This piece carries a servo motor on its machine and holds the motor's front bearing. Datum: the mounting face, with distances rearward.
- Machine: 130 mm square, 165 across the corners; pilot 110 h7, 6 high; four 9 mm holes on a 145 circle at 45°, with M8 heads tightened from behind
- Bearing 62 x 16, from 2 to 18; a plate behind it, 88 across, is held by three M4 screws on a 74 circle at 90°, 210° and 330°
- Frame: joint at 12, bore 120, sealed by a 1.5 mm O-ring; four M6 tie bolts at (32.5, 56.5) and each quarter turn, reaching 7.9 past the joint
- Shaft with a 39 mm circlip at the bearing's front, and a pressing sleeve round it
- Coil ends begin at 23
- Bearing load 983 N across, 433 N forward, 343 N rearward; motor torque 23.3 N m
- Coolant spray on the outside; the shaft has no seal of its own, so the machine must keep coolant away from it; 20,000 a year

Pilot, bearing seat and frame spigot must share one axis, while the rest only has to be stiff and light. At 20,000 a year that suits a die casting in A380, turned on both sides.

The bearing sits in a hub of 71 mm, which leaves 4.5 mm of wall. The hub ends 0.2 mm short of the bearing's rear face, so the plate clamps the bearing and not the hub. A 44 mm hole passes circlip and pressing sleeve.

Six ribs tie the hub to the outer ring behind a 4.5 mm front wall. The thick sides are cored 8 mm deep from the mounting face, clear of the tie bolts, whose M6 threads run through the full 12 mm. The ears are 11 mm thick, and the corners behind them are recessed for the M8 heads.

The M4 threads are blind, with 2.9 mm of metal between them and the core pockets in front. The spigot is 7 mm long; its O-ring groove leaves 1.15 mm to the frame's bore, which squeezes the cord by 23%.

CAD program (FreeCAD, mm):

```python
"""Front flange. z = 0 is the mounting face and z points toward the machine, so distances rearward are negative.
x (to the right) and y (up) are as seen from the machine."""

import math
import FreeCAD as App
import Part
from FreeCAD import Vector

HALF = 65  # half the flange's width
ARM = 39  # half the width of a side, between the corner recesses
RECESS = 51  # where a recess wall meets its 45 degree floor
STOCK = 0.5  # on cast faces that are machined
DRAFT = 1
DRAFT_IN = 2
LEAD_IN = 0.5
SLIP = 0.04  # play of the spigot in the frame, off the spigot's diameter
PITCH = {3: 0.5, 4: 0.7, 5: 0.8, 6: 1, 8: 1.25}
TAP_DRILL = {3: 2.5, 4: 3.3, 5: 4.2, 6: 5, 8: 6.8}
CLEAR = {3: 3.4, 4: 4.5, 5: 5.5, 6: 6.6, 8: 9}
POINT = math.tan(math.radians(31))  # height of a drill's point over its radius
FLANGE_T = 12
FRONT_BEARING_AT = -18
FLANGE_DIAGONAL, FLANGE_BLEND, MOUNT_PCD = 165, 16, 145
PILOT_D, PILOT_H = 110, 6
SHAFT_HOLE = 44  # passes the circlip, and the sleeve that presses the bearing's inner ring onto the shaft
EAR_T, EAR_R, EAR_EDGE, EAR_WEB, EAR_POCKET_FROM = 11, 11, 3, 3, 56.5
FRONT_WALL, FRONT_HUB_D, FRONT_RELIEF_D = 3.5, 71, 54
RETAINER_PCD, RETAINER_THREAD, RETAINER_BOSS_D = 74, 8, 9
RETAINER_ANGLES = (90, 210, 330)
FACE_POCKET = [(26, 0), (26, 62), (-36, 62), (-36, 54), (-44, 47), (0, 3)]
FACE_POCKET_R, FACE_POCKET_DEEP, FACE_PIN, FACE_PIN_D = 58.5, 8, (40, 47), 6
RETAINER_OD = 88
FRONT_HUB_END = FRONT_BEARING_AT + 0.2  # short of the bearing, so that the retainer clamps its outer ring
FRONT_SPIGOT_L, SPIGOT_BORE = 7, 113.5
FRONT_SPIGOT_END = -FLANGE_T - FRONT_SPIGOT_L  # 4 short of the coil ends
GROOVE_W = 2
GROOVE_DEEP = 1.15
GROOVE_FROM = 1.3
STATOR_D = 120
BOLT = (32.5, 56.5)  # a tie bolt in the top side; the others follow at 90 degrees
REAR_WALL = 4.5
FRONT_BEARING = (30, 62, 16)

MOUNT_ANGLES = (45, 135, 225, 315)
FRONT_SEAT_FLOOR = FRONT_BEARING_AT + FRONT_BEARING[2]
FRONT_FLOOR = PILOT_H - FRONT_WALL


def polar(r, angle):
    return r * math.cos(math.radians(angle)), r * math.sin(math.radians(angle))


def around(shape, angles=(0, 90, 180, 270)):
    """Copies of a shape, turned about the z axis."""
    return [shape.rotated(Vector(0, 0, 0), Vector(0, 0, 1), a) for a in angles]


def lean(depth, angle=DRAFT_IN):
    return abs(depth) * math.tan(math.radians(angle))


def outline(runs):
    """A closed wire through points [p] and arcs [start, middle, end], with straight edges between them."""
    edges = []
    for i, run in enumerate(runs):
        last = runs[i - 1][-1]
        if last.distanceToPoint(run[0]) > 1e-5:
            edges.append(Part.LineSegment(last, run[0]).toShape())
        if len(run) == 3:
            edges.append(Part.Arc(*run).toShape())
    return Part.Wire(edges)


def round_piece(points):
    """A round piece from its half section through (diameter, z) or (diameter, z, corner radius)."""
    corners = [Vector(p[0] / 2, 0, p[1]) for p in points]
    runs = []
    for i, corner in enumerate(corners):
        if len(points[i]) == 2:
            runs.append([corner])
            continue
        radius = points[i][2]
        u = (corners[i - 1] - corner).normalize()
        v = (corners[(i + 1) % len(corners)] - corner).normalize()
        half = u.getAngle(v) / 2
        inward = (u + v).normalize()
        reach = radius / math.tan(half)
        middle = corner + inward * (radius / math.sin(half) - radius)
        runs.append([corner + u * reach, middle, corner + v * reach])
    return Part.Face(outline(runs)).revolve(Vector(0, 0, 0), Vector(0, 0, 1), 360)


def polygon(points, inset):
    """A closed wire through (x, y), anticlockwise, with its sides moved inward by inset."""
    runs = []
    for i, p in enumerate(points):
        corner = Vector(p[0], p[1], 0)
        before = Vector(points[i - 1][0], points[i - 1][1], 0)
        after = Vector(*points[(i + 1) % len(points)], 0)
        u = (corner - before).normalize()
        v = (after - corner).normalize()
        runs.append([corner + (v - u) * (inset / u.cross(v).z)])
    return outline(runs)


def blended(arcs, inset):
    """A closed smooth wire through arcs (centre x, centre y, radius, from, to), moved inward by inset.
    The angles are those of the outward normal; the radius of a hollow arc is negative."""
    runs = []
    for x, y, radius, start, end in arcs:
        runs.append([Vector(x, y, 0) + Vector(*polar(radius - inset, a), 0) for a in (start, (start + end) / 2, end)])
    return outline(runs)


def blend(point, radius, start, end):
    """The arc that rounds a corner between two straight sides with outward normals at start and end."""
    x, y = polar(radius / math.cos(math.radians((end - start) / 2)), (start + end) / 2)
    return point[0] - x, point[1] - y, radius, start, end


def drafted(draw, profile, z, amount, angle=DRAFT_IN):
    """Extrudes a profile from z with draft: it narrows as it goes."""
    near = draw(profile, 0)
    far = draw(profile, lean(amount, angle))
    near.translate(Vector(0, 0, z))
    far.translate(Vector(0, 0, z + amount))
    return Part.makeLoft([near, far], True, True)


def flange_casting():
    rear, tip, hub_end = -FLANGE_T - STOCK, FRONT_SPIGOT_END - STOCK, FRONT_HUB_END - STOCK
    seat = FRONT_BEARING[1] - 2 * STOCK

    reach = FLANGE_DIAGONAL / 2 - FLANGE_BLEND
    turn = math.degrees(math.acos((HALF - FLANGE_BLEND) / reach))
    plate = []
    for a in (0, 90, 180, 270):
        plate += [
            (*polar(reach, a + turn), FLANGE_BLEND, a, a + turn),
            (0, 0, FLANGE_DIAGONAL / 2, a + turn, a + 90 - turn),
            (*polar(reach, a + 90 - turn), FLANGE_BLEND, a + 90 - turn, a + 90),
        ]
    casting = drafted(blended, plate, STOCK, rear - STOCK, DRAFT)
    tips, under = FLANGE_DIAGONAL, -EAR_T - 0.1  # the ears' rear edges are rounded off
    casting = casting.common(round_piece([
        (0, PILOT_H), (tips + 2, PILOT_H), (tips + 2, -EAR_WEB), (tips - 1, under, EAR_EDGE),
        (tips - 10, under), (tips - 10, tip), (0, tip)]))

    # corner recesses, and a pocket on each side of a mounting ear
    recess = drafted(polygon, [(ARM, RECESS), (RECESS, ARM), (HALF + 2, ARM), (HALF + 2, HALF + 2), (ARM, HALF + 2)],
                     rear, -EAR_T - rear)
    deep = -EAR_WEB - rear
    pocket = drafted(polygon, [(ARM, EAR_POCKET_FROM), (RECESS, EAR_POCKET_FROM), (RECESS, HALF + 2), (ARM, HALF + 2)],
                     rear, deep)
    pocket = pocket.cut(Part.makeCone(EAR_R, EAR_R + lean(deep), deep, Vector(*polar(MOUNT_PCD / 2, 45), rear)))
    other_pocket = pocket.mirror(Vector(0, 0, 0), Vector(1, -1, 0))
    casting = casting.cut(around(recess))
    casting = casting.cut(around(pocket) + around(other_pocket)).removeSplitter()

    # pilot, spigot and bearing hub
    pilot = round_piece([(0, STOCK), (PILOT_D + 2 * STOCK + 0.5, STOCK),
                         (PILOT_D + 2 * STOCK, PILOT_H + STOCK), (0, PILOT_H + STOCK)])
    spigot = round_piece([(0, rear), (STATOR_D + STOCK + 2 * lean(rear - tip, DRAFT), rear),
                          (STATOR_D + STOCK, tip), (0, tip)])
    casting = casting.fuse([pilot, spigot]).removeSplitter()
    step, floor = -REAR_WALL, FRONT_FLOOR - 1
    casting = casting.cut(round_piece([
        (0, tip), (0, hub_end), (FRONT_HUB_D, hub_end), (FRONT_HUB_D + 2 * lean(floor - hub_end), floor, 1.5),
        (PILOT_D - 9, floor, 1.5), (PILOT_D - 8, step, 1),
        (SPIGOT_BORE - 2 * lean(step - tip), step, 1.5), (SPIGOT_BORE, tip)]))
    root = floor + 0.5
    boss_r = RETAINER_BOSS_D / 2 + 0.5
    boss = Part.makeCone(boss_r - lean(root - hub_end, 1.5), boss_r, root - hub_end, Vector(RETAINER_PCD / 2, 0, hub_end))
    rib = drafted(polygon, [(43.5 - 9.5, -1.75), (43.5 + 9.5, -1.75), (43.5 + 9.5, 1.75), (43.5 - 9.5, 1.75)],
                  root, step - root)
    casting = casting.fuse(around(boss, RETAINER_ANGLES)).removeSplitter()
    casting = casting.fuse(around(rib, range(0, 360, 60))).removeSplitter()
    casting = casting.cut(round_piece([
        (0, hub_end), (seat, hub_end), (seat - 2 * lean(FRONT_BEARING[2], 1.5), FRONT_SEAT_FLOOR - STOCK),
        (FRONT_RELIEF_D, FRONT_SEAT_FLOOR - STOCK), (FRONT_RELIEF_D - 0.6, FRONT_FLOOR, 1.5),
        (SHAFT_HOLE - 2 * STOCK, FRONT_FLOOR), (SHAFT_HOLE - 2 * STOCK - 0.4, PILOT_H + STOCK), (0, PILOT_H + STOCK)]))

    # the thick sides are cored out from the mounting face
    r = 1.5
    reach = FACE_POCKET_R + r
    right, top_right, top_left, notch, end, low = FACE_POCKET
    first = math.degrees(math.acos((right[0] - r) / reach))
    last = 45 + math.degrees(math.acos(((low[0] + low[1]) / math.sqrt(2) + r) / reach))
    slant = math.degrees(math.atan2(notch[0] - end[0], end[1] - notch[1]))
    face_pocket = [
        (*polar(reach, first), r, first + 180, 360),
        blend(top_right, r, 0, 90),
        blend(top_left, r, 90, 180),
        blend(notch, -r, 180, slant),
        blend(end, r, slant, 225),
        (*polar(reach, last), r, 225, last + 180),
        (0, 0, -FACE_POCKET_R, last + 180, first + 180),
    ]
    casting = casting.cut(around(drafted(blended, face_pocket, STOCK, -FACE_POCKET_DEEP - STOCK, 3)))
    deep = FACE_POCKET_DEEP + STOCK
    pin = Part.makeCone(FACE_PIN_D / 2 - lean(deep, 3), FACE_PIN_D / 2, deep, Vector(*FACE_PIN, -FACE_POCKET_DEEP))
    casting = casting.cut(around(pin))
    deep = PILOT_H + STOCK - step
    pin = Part.makeCone(FACE_PIN_D / 2 - lean(deep, 3), FACE_PIN_D / 2, deep, Vector(RETAINER_PCD / 2, 0, step))
    return casting.cut(around(pin, RETAINER_ANGLES))


FLANGE_FRONT = [(SHAFT_HOLE, FRONT_FLOOR - 1), (SHAFT_HOLE, PILOT_H - LEAD_IN), (SHAFT_HOLE + 2 * LEAD_IN, PILOT_H),
                (PILOT_D - 2 * LEAD_IN, PILOT_H), (PILOT_D, PILOT_H - LEAD_IN), (PILOT_D, 0), (FLANGE_DIAGONAL + 2, 0)]
FLANGE_SEAT = [(FRONT_BEARING[1], FRONT_SEAT_FLOOR), (FRONT_BEARING[1], FRONT_HUB_END + LEAD_IN),
               (FRONT_BEARING[1] + 2 * LEAD_IN, FRONT_HUB_END)]
FLANGE_REAR = [(STATOR_D - SLIP - LEAD_IN, FRONT_SPIGOT_END), (STATOR_D - SLIP, FRONT_SPIGOT_END + 0.8),
               (STATOR_D - SLIP, -FLANGE_T), (FLANGE_DIAGONAL + 2, -FLANGE_T)]

far, back = FLANGE_DIAGONAL + 2, FRONT_SPIGOT_END - 2
flange = flange_casting()
flange = flange.cut(round_piece([(0, FRONT_FLOOR - 1), *FLANGE_FRONT, (far, PILOT_H + 2), (0, PILOT_H + 2)]))
flange = flange.cut(round_piece([(0, FRONT_SEAT_FLOOR), *FLANGE_SEAT, (RETAINER_OD, FRONT_HUB_END),
                                 (RETAINER_OD, FRONT_SPIGOT_END), *FLANGE_REAR, (far, back), (0, back)]))

# O-ring groove
groove_at = Vector(0, 0, -FLANGE_T - GROOVE_FROM - GROOVE_W)
groove = Part.makeCylinder(STATOR_D / 2 + 0.1, GROOVE_W, groove_at)
groove = groove.cut(Part.makeCylinder(STATOR_D / 2 - GROOVE_DEEP, GROOVE_W, groove_at))
flange = flange.cut(groove)

# mounting holes, countersunk from the rear
mount_hole = round_piece([(0, -EAR_T), (CLEAR[8] + 2 * LEAD_IN, -EAR_T), (CLEAR[8], -EAR_T + LEAD_IN),
                          (CLEAR[8], -EAR_T + FLANGE_T), (0, -EAR_T + FLANGE_T)])
flange = flange.cut(around(mount_hole.translated(Vector(MOUNT_PCD / 2, 0, 0)), MOUNT_ANGLES))

bolt_hole = Part.makeCylinder(6 / 2, PILOT_H + 2 - back, Vector(*BOLT, back))  # M6
flange = flange.cut(around(bolt_hole))

# tapped blind holes for the retainer
core, deep = TAP_DRILL[4], RETAINER_THREAD + 2 * PITCH[4]  # deep is without the drill's point
blind_thread = round_piece([(0, 0), (4, 0), (4, RETAINER_THREAD), (core, RETAINER_THREAD), (core, deep),
                            (0, deep + POINT * core / 2)])
flange = flange.cut(around(blind_thread.translated(Vector(RETAINER_PCD / 2, 0, FRONT_HUB_END)), RETAINER_ANGLES))

result = flange.removeSplitter()
Part.show(result)
```
